In a gate ram a round drive nut and its push rod slide along a tube. This piece stops them turning, steadies the rod's rear end and works the end switches. Datum: the ram's axis at the rear face of the nut's flange, z forward, y up.

It fits round nut and rod, both 28 mm across. Two level 4 mm pins at z = 8.5, on opposite sides, reach out to an 18.4 mm radius. The tube's bore is 39 mm, with a groove below, 7.2 mm wide and 23.8 mm deep from the axis. Above is a 7.4 mm slot, where 2.5 mm switch plungers hang down to y = 17.5. They trip at 0.95 mm of lift and bottom at 2.8 mm. One should trip near z = 3, the other near z = 17.

Torque 5.34 N m, speed 25 mm/s, greased, -15 to +50 °C. 20,000 a year.

Three sliding jobs in an aluminium tube call for acetal, moulded as one ring 20 mm long with a wall of about 2.4 mm. The torque comes in through the pins: 5.34 / (2 x 0.0153) = 175 N each, or 18 MPa on the holes.

It leaves through a lug in the lower groove, 6.7 mm wide, so 0.25 mm free at each side. The force there is about 250 N. The lug is cored to keep its walls near 2 mm.

Four ribs at 45° run 0.12 mm from the bore and take the side load, which leaves the ring itself clear of the tube.

On top a 4 mm wide cam rises to 19.5 mm and lifts a plunger by 2 mm: well past the trip point, short of the bottom. Its 6 mm ramps meet the plungers gently from either end. The mould parts where the rear ramp ends, and the pin holes are drilled afterwards.

The part in FreeCAD (millimetres):

```python
"""Nut guide."""

from math import radians, tan

import FreeCAD as App
import Part
from FreeCAD import Vector

OVERRUN = 4  # from each limit switch to the hard stop behind it; the braked motor needs about 1
DRAFT = tan(radians(0.6))
FLOOR_X = 163.5
TUBE_BORE = 39
TRACK_W = 7.2
TRACK_BOTTOM = -23.8
ROD_D = 28
LOCK_PIN, LOCK_AT, LOCK_R = (4, 8), 5.5, 10.4  # two pins through guide and rod into the nut
PLATE_T = 2
NUT_X = FLOOR_X + PLATE_T + OVERRUN
NUT_NOSE = 4.5
NUT_FLANGE = 7.5
GUIDE_X, GUIDE_L, GUIDE_D, GUIDE_RIB, GUIDE_PLAY = NUT_X + NUT_NOSE, 20, 33, 4, 0.12
CAM_TOP, CAM_RISE, CAM_RAMP = 19.5, 2.4, 6
ROD_X = NUT_X + NUT_FLANGE


def lock_pins(z):
    """The inner ends of the two pins that lock guide, rod and nut together."""
    return [(Vector(side * LOCK_R, 0, z), Vector(side, 0, 0)) for side in (1, -1)]


def cone(d0, z0, d1, z1):
    return Part.makeCone(d0 / 2, d1 / 2, abs(z1 - z0), Vector(0, 0, z0), Vector(0, 0, z1 - z0))


def between(*sections):
    """A loft through sketches."""
    return Part.makeLoft(list(sections), True)


def oblong(w, h, u, v, z, r):
    """A rounded rectangle about (u, v) at height z."""
    x, y = w / 2 - r, h / 2 - r
    corners = [(x, y, 0), (-x, y, 90), (-x, -y, 180), (x, -y, 270)]
    arcs = [
        Part.makeCircle(r, Vector(u + cx, v + cy, z), Vector(0, 0, 1), start, start + 90)
        for cx, cy, start in corners
    ]
    edges = []
    for arc, following in zip(arcs, arcs[1:] + arcs[:1]):
        edges += [arc, Part.makeLine(arc.Vertexes[-1].Point, following.Vertexes[0].Point)]
    return Part.Wire(edges)


def rib(inner, outer, z0, z1, width=GUIDE_RIB, angle=0):
    """A radial rib, turned by angle from +x, with draft from z0 to z1."""
    lean = abs(z1 - z0) * DRAFT
    middle = (inner + outer) / 2
    return between(
        oblong(outer - inner, width, middle, 0, z0, r=1),
        oblong(outer - inner - 2 * lean, width - 2 * lean, middle, 0, z1, r=1),
    ).rotated(Vector(0, 0, 0), Vector(0, 0, 1), angle)


GUIDE_PINS = lock_pins(ROD_X - GUIDE_X + LOCK_AT)


def guide_moulding():
    def cam(z, top):
        return oblong(GUIDE_RIB - 2 * abs(z - CAM_RAMP) * DRAFT, top - 15, 0, (top + 15) / 2, z, r=0.8)

    cam_rows = [
        cam(0, CAM_TOP - CAM_RISE),
        cam(CAM_RAMP, CAM_TOP),
        cam(GUIDE_L - CAM_RAMP, CAM_TOP - 0.1),
        cam(GUIDE_L, CAM_TOP - CAM_RISE),
    ]
    halves = []
    for end in (0, GUIDE_L):
        lean = 2 * abs(end - CAM_RAMP) * DRAFT
        half = cone(GUIDE_D, CAM_RAMP, GUIDE_D - lean, end)
        for angle in (45, 135, 225, 315):
            half = half.fuse(rib(15, TUBE_BORE / 2 - GUIDE_PLAY, CAM_RAMP, end, angle=angle))
        # The cored lug takes the screw's torque in the tube's track
        half = (
            half.fuse(rib(15, -TRACK_BOTTOM - 0.6, CAM_RAMP, end, TRACK_W - 0.5, angle=-90))
            .cut(rib(16.6, -TRACK_BOTTOM - 2.8, end, CAM_RAMP, 2.5, angle=-90))
            .cut(cone(ROD_D + 0.25, CAM_RAMP, ROD_D + 0.25 + lean, end))
        )
        halves.append(half)
    guide = halves[0].fuse(halves[1])
    # The cam presses either switch by 2 mm, and holds it for 14 mm
    for rows in zip(cam_rows, cam_rows[1:]):
        guide = guide.fuse(between(*rows))
    return guide.removeSplitter()


guide = guide_moulding()
for origin, direction in GUIDE_PINS:
    guide = guide.cut(Part.makeCylinder(LOCK_PIN[0] / 2, LOCK_PIN[1], origin, direction))

result = guide
Part.show(result)
```
